- Job: close the front of a wheel fork on a hand-pushed plastering machine, tie its two sides together and keep falling mortar off the brake inside.
- Datum: the underside of the fork's roof plate, at the fork's front edge.
- Sides: two steel plates 6.35 mm thick, 61.3 mm apart. Their front edges run straight down for 90 mm, then curve back.
- Roof: a steel plate across both sides, flush with their front edges.
- Behind: a brake shoe whose front end is 29 mm back from the front edge. It needs free movement.
- Load: the brake pushes the roof up with 750 N, 64 mm behind the front edge.
- Wet mortar and grit.
- 400 a year.

The space is a rectangle between two plates and under a third, so a flat plate does the job. It is laser cut from S235, 61.3 mm wide to fill the gap, and welded to both sides, with its top edge against the roof. The fork then becomes a box that is open only below and behind.

It is 83.7 mm high. That ends it 6 mm above the point where the side plates begin to curve back, so both vertical welds run along straight edges.

The thickness is 6.35 mm, the same as the sides, so all can be cut from one sheet. That leaves nearly 23 mm to the brake shoe. The brake's 750 N is small here: even if the two side welds took all of it, with 3 mm throats they offer 2 × 83.7 × 3 = 500 mm², or 1.5 MPa.

The model, in build123d:

```python
"""Fork front."""

from functools import cache
from build123d import *

PLATE_6 = 6.35
FORK_W = 74
FORK_SKIRT = 90
FORK_GAP = FORK_W - 2 * PLATE_6


def span(size, middle=0):
    return middle - size / 2, middle + size / 2


def block(xs, ys, zs, mode=Mode.ADD):
    with Locations((min(xs), min(ys), min(zs))):
        Box(*(abs(b - a) for a, b in (xs, ys, zs)), align=(Align.MIN,) * 3, mode=mode)


@cache
def make_fork_front():
    with BuildPart() as p:
        block(span(FORK_GAP), (0, PLATE_6), (PLATE_6 - FORK_SKIRT, 0))
    return p.part


result = make_fork_front()
```
